Joins a robot's upright lifting stage to the carriage of its level arm. Datum: the centre of the carriage's face; x sideways, y downward.

- Carriage: four M6 threads on 46 × 46 mm, 12 mm deep; dowel seats for 4 mm pins at (−10, 23) and (10, −23), 5.2 mm deep.
- Lifting stage: a steel rail 60 mm wide, from y −147 to 53, flat on the other side. M5 screws come through it at x ±15, y −97 and 3; dowel seats 5.2 mm deep at x −15, y −122 and 33. Above y −147 its drive housing reaches 3 mm behind the rail's back, toward the carriage.
- On the carriage's side, a cable mast: M4 at x −16 and 22, y −133 and −112. A switch flag: M3 at x 10 and 24, y −44.
- Earth: the lifting stage's 230 V motor has an earth core in its power lead. A separate wire earths the stage's metal: it ends on the mast, and the plate carries the earth on to the rail.
- Room: 50 mm either side, and no lower than y 75.
- Load: 200 N upward at the tool, 43 mm in front of the carriage's face.
- The two axes must be square without adjusting. 100 a year.

The job is to hold two hole patterns in true relation, so it is a flat plate, milled from 6061-T6 and anodised black. Anodising insulates, so two faces are masked and stay bare for the earth: under the mast (x −25 to 31, from the top edge down to y −103) and under the rail (x −30 to 30, the whole height).

It is 70 mm wide and 186 mm tall, from y −143 to 43, and backs nearly the whole rail. The press load gives 200 × 0.043 = 8.6 Nm, or 8.6 / 0.046 / 2 = 93 N on each of two M6 screws.

The rail covers the carriage screws, so their heads are sunk 6.2 mm. With a 10 mm plate 3.8 mm stays under each head. The plate goes on the carriage first and the rail second.

Two pairs of 4 mm dowels, one on each face, set the axes square. They are pressed 7 mm deep, which leaves them 5 mm proud. The rail's M5 and the mast's M4 threads go right through; the flag's M3 threads are blind.

CAD program (CadQuery, mm):

```python
"""Z adapter."""

import math
import cadquery as cq

KK86_TABLE, KK86_FLAG_X, KK86_DOWEL_X = 46, 17, 10
KK60_ROWS, KK60_FIRST_HOLE = 30, 50
RAIL_Z = 200
HOLE_PITCH = 100
DOWEL = 4
DOWEL_IN = 7
RAIL_DOWELS = ((25, 15), (180, 15))  # in the rail's base
FLAG_BOLT_Y = 44
FLAG_BOLTS = 14
Y_START, Y_BLOCK, Y_HEIGHT = -42, 76, 213
Z_START = 360
ADAPTER_T, ADAPTER_W, ADAPTER_Z = 10, 70, (170, 356)
MAST_BOLTS = [(x, z) for x in (-140, -102) for z in (325, 346)]
COLUMN_X = Y_START - Y_BLOCK
POINT_ANGLE = 140
SIDES = (1, -1)


def blind_hole(d, depth, drill, drill_depth):
    """A cutter that runs up from the origin: the finished bore, then the drilled hole with its point."""
    r, core = d / 2, drill / 2
    tip = drill_depth + core / math.tan(math.radians(POINT_ANGLE / 2))
    return (
        cq.Workplane("XZ")
        .polyline([(0, 0), (r, 0), (r, depth), (core, depth), (core, drill_depth), (0, tip)])
        .close()
        .revolve(360, (0, 0), (0, 1))
        .val()
    )


# From the centre of the carriage's face, on which the plate lies at z = 0: x to the left as seen from the front, y down, z to the front. The "block" is the carriage.
block_dowels = [(-side * KK86_DOWEL_X, side * KK86_TABLE / 2) for side in SIDES]
rail_screws = [
    (side * KK60_ROWS / 2, Y_HEIGHT - Z_START + s)
    for s in range(KK60_FIRST_HOLE, RAIL_Z - KK60_FIRST_HOLE + 1, HOLE_PITCH)
    for side in SIDES
]
rail_dowels = [(-y, Y_HEIGHT - Z_START + x) for x, y in RAIL_DOWELS]
mast_screws = [(COLUMN_X - x, Y_HEIGHT - z) for x, z in MAST_BOLTS]
flag_screws = [(KK86_FLAG_X + side * FLAG_BOLTS / 2, -FLAG_BOLT_Y) for side in SIDES]

# plate with the block, rail and mast screws' through holes
part = (
    cq.Workplane("XY")
    .center(0, Y_HEIGHT - sum(ADAPTER_Z) / 2)
    .rect(ADAPTER_W, ADAPTER_Z[1] - ADAPTER_Z[0])
    .extrude(ADAPTER_T)
    .edges("|Z")
    .fillet(2)
    .faces(">Z")
    .workplane(origin=(0, 0, ADAPTER_T))
    .rarray(KK86_TABLE, KK86_TABLE, 2, 2)
    .cboreHole(6.6, 11, 6.2)
    .pushPoints(rail_screws)
    .hole(5)
    .pushPoints(mast_screws)
    .hole(4)
)

# dowels, reamed from both faces, and the tapped holes for the flag
dowel_hole = blind_hole(DOWEL, DOWEL_IN, DOWEL - 0.2, DOWEL_IN + 0.5)
dowel_hole_down = dowel_hole.mirror("XY")
flag_hole = blind_hole(3, 6, 2.5, 7)

bottom = cq.Workplane("XY")
top = cq.Workplane("XY", origin=(0, 0, ADAPTER_T))
part = (
    part
    .cut(bottom.pushPoints(block_dowels).eachpoint(lambda loc: dowel_hole.moved(loc)))
    .cut(top.pushPoints(rail_dowels).eachpoint(lambda loc: dowel_hole_down.moved(loc)))
    .cut(bottom.pushPoints(flag_screws).eachpoint(lambda loc: flag_hole.moved(loc)))
)

result = part
```
